- Joins a tester's friction load cell to the exchangeable sample plate above it.
- Datum: centre of the cell's platform, on its top face; mm.
- Cell platform: 44 × 40, M5 threads at (±15, ±13), 12 deep.
- Sample plate: 108 square, 6.5 thick, held from above by countersunk M5 × 16 screws at (±27, ±28.5). It must lie flat on this part.
- A way cover runs under the part along x. Its top is level with the datum, except for a groove 80 wide along the middle, 1 deep. The part slides over it and must never touch, as that would falsify the friction reading.
- Load: 450 N down and 200 N sideways from the sample.
- Some wear debris.
- Quantity: 40 a year.

The way cover decides the section. A plain plate on the platform would rub on the cover, level with it on both sides. So the plate has a riser underneath, 70 × 78 mm and 4 mm high. It runs over the groove, with 1 mm of air below it and 1 mm to the groove's edge at each side, and it lifts the rest of the plate 4 mm clear.

The plate itself is 108 mm square, to match the sample plate, and 6.5 mm thick.

The riser also reaches under the four M5 threads for the sample plate, which are 10.5 mm long there. An M5 × 16 screw comes 9.5 mm into them, so its end doesn't stick out over the cover. Countersunk screws hold the part to the cell, and the top stays flat.

It is milled from 6061-T6 in two set-ups: outline and holes from above, then the riser.

The model, in CadQuery:

```python
"""Table plate. Here z = 0 is the underside of the 108 mm plate, 4 mm above the datum; the riser reaches down to the datum at z = -4."""

import cadquery as cq

PLATFORM_HOLES = (15, 13)
RISER = (70, 78, 4)
SAMPLE = (108, 6.5)
SAMPLE_SCREWS = (27, 28.5)
CLEAR = {2: 2.4, 2.5: 2.9, 3: 3.4, 4: 4.5, 5: 5.5, 6: 6.6, 8: 9}

riser = (
    cq.Workplane("XY")
    .rect(*RISER[:2])
    .extrude(-RISER[2])
    .edges("|Z")
    .fillet(2)
)

plate = (
    cq.Workplane("XY")
    .rect(SAMPLE[0], SAMPLE[0])
    .extrude(SAMPLE[1])
    .edges("|Z")
    .fillet(1)
    .faces(">Z")
    .edges()
    .chamfer(0.4)
    .union(riser)
)

# M5 flat screws down into the platform
plate = (
    plate.faces(">Z")
    .workplane(origin=(0, 0, 0))
    .rarray(2 * PLATFORM_HOLES[0], 2 * PLATFORM_HOLES[1], 2, 2)
    .cskHole(CLEAR[5], 2.24 * 5, 90)
)

# M5 threads for the sample's screws
plate = (
    plate.faces(">Z")
    .workplane(origin=(0, 0, 0))
    .rarray(2 * SAMPLE_SCREWS[0], 2 * SAMPLE_SCREWS[1], 2, 2)
    .hole(5)
)

result = plate
```
